- Bearing lining between a swinging hanger and the fixed tube that it hangs on; two pieces line each hanger.
- Tube: 189.85 in diameter. Both its ends are closed by welded arms.
- Hub: bore 207, length 140.
- Collars on the tube face each other 149 apart, with the hub centred between them. One can be slackened and slid away.
- Grease enters the bore 40 from mid-length, at one side. A quarter turn from there, and opposite, an M10 screw's tip reaches 5.5 into the bore to hold the lining.
- Load: 17 kN down, plus 7.4 kN m that tries to cock the hub on the tube, and with it 8.5 kN along the tube that pushes the hub toward the fixed collar.
- Slow swinging, dirt, rain; worn linings must be changed on the vehicle.
- 80 a year.

No ring can pass the closed tube ends, so the lining is split. Two half shells slide out lengthwise once the loose collar is moved.

Each is 8 mm phosphor bronze, laser-cut flat and rolled to the 207 bore. That leaves about 0.6 of play a side, which suits a hanger that swings loosely and a shell that is not machined.

Cocking governs the length: 6 × 7.4 kN m / (190 × 146²) is 11 MPa at the ends, about 12 with the weight, modest for greased bronze. At 146 the shell stands 3 out of the hub at each end, so bronze and not steel rubs on the collars, with 3 of end play.

Each covers 178°. The gaps of about 3.5 between the halves become grease grooves, one of them under the inlet. A 10.5 hole in mid-arc, 40 off centre, takes the screw's tip. The cocked hub brings only the lower half against the fixed collar, so one tip takes the whole push. Even without friction, the 8.5 kN along the tube presses it on its hole with 8500 / (10 × 5.5), or 155 MPa, which the bronze bears.

CAD program (CadQuery, mm):

```python
"""Hanger shell."""

from math import cos, radians, sin
import cadquery as cq

HUB_BORE = 207
HUB_L = 140
NIPPLE_AT = 40
SHELL_T, SHELL_L, SHELL_ARC, SHELL_HOLE = 8, HUB_L + 6, 178, 10.5  # two half shells slide out when the collar is slackened; their joint is the grease groove


def polar(radius, angle):
    return radius * cos(radians(angle)), radius * sin(radians(angle))


def rolled(radius, thickness, angle, length):
    """Sheet along x about its middle, rolled to an outside radius; it starts at the bottom and rises toward +y."""
    return (
        cq.Workplane("XZ")
        .center(0, 0)
        .moveTo(0, -radius + thickness / 2)
        .rect(length, thickness)
        .revolve(angle, (0, 0, 0), (1, 0, 0))
    )


SHELL_KEY = (NIPPLE_AT, *polar(HUB_BORE / 2, SHELL_ARC / 2 - 90))  # a screw's tip keys it to the hub

key_hole = (
    cq.Workplane(cq.Plane(origin=(NIPPLE_AT, 0, 0), xDir=(1, 0, 0), normal=(0, SHELL_KEY[1], SHELL_KEY[2])))
    .circle(SHELL_HOLE / 2)
    .extrude(HUB_BORE)
)

result = rolled(HUB_BORE / 2, SHELL_T, SHELL_ARC, SHELL_L).cut(key_hole)
```
